This is the main shell of the tractor's control enclosure: back, top and bottom. Separate end plates close its sides. A lid frame, 504 x 389 mm outside and 438 x 323 mm inside, is joined to its front edges. Inside the back lies a 6 mm mounting plate of 430 x 250 mm; the tallest unit on it is 85 mm. Two flat straps behind the back, 142.5 mm above and below its middle, carry it. From the straps' rear faces to the tail panel there is 138 mm, and the lid takes 12 mm of that. Nine M20 cable glands must enter from below and twelve from above; their locknuts are 30 mm across corners. Dust and spray come in through the slotted tail. We need 30 a year.

Dust and spray make every seam a risk, so I fold back, top and bottom from one piece of 2 mm DC01. That leaves only the seams of the ends and the lid frame to be closed by welding. Two folds with a 2 mm inside radius need only standard tools.

The shell is 460 x 345 mm, so its edges land on the lid frame between its inside and outside. It is 105 mm deep: 2 for the sheet, 6 for the plate and 85 for the tallest unit leave 12 mm. With the lid it stays 21 mm off the tail panel.

Only the glands pass the walls, through 20.5 mm holes in one row at the top and one below, 42 mm from the back. The top row has a 36 mm pitch and the closest pair below 35 mm, so 30 mm locknuts can still turn. The welded box is powder coated.

The part in CadQuery (millimetres):

```python
"""Electronics box. Back, top and bottom in one U; ends and flange are welded on all round, and only the glands pass its walls.

It lies on its back here: z runs from the back's outer face to the lid, and y points to the top wall.
"""

import cadquery as cq

SIDES = (-1, 1)  # left, right, as one faces the lid


def paired(*points):
    """The points and their mirror images across the centre line."""
    return [(s * u, v) for u, v in points for s in (SIDES if u else (1,))]


BOX = (460, 345, 105)
BOX_T = 2
GLAND_OUT = 42
GLANDS = paired(*[(x, -1) for x in (0, 65, 130, 165, 200)], *[(18 + 36 * k, 1) for k in range(6)])  # x, and bottom or top wall


def trough(width, height, depth, z, r):
    """A block that stands on z, with its two long lower edges rounded to r."""
    return (
        cq.Workplane("XY", origin=(0, 0, z))
        .box(width, height, depth, centered=(True, True, False))
        .faces("<Z")
        .edges("|X")
        .fillet(r)
    )


w, h, depth = BOX
box = trough(w, h, depth, 0, 2 * BOX_T).cut(trough(w, h - 2 * BOX_T, depth - BOX_T, BOX_T, BOX_T))

for wall in (-1, 1):
    glands = (
        cq.Workplane("XZ", origin=(0, wall * h / 2, GLAND_OUT))
        .pushPoints([(x, 0) for x, s in GLANDS if s == wall])
        .circle(20.5 / 2)
        .extrude(wall * BOX_T)
    )
    box = box.cut(glands)

result = box
```
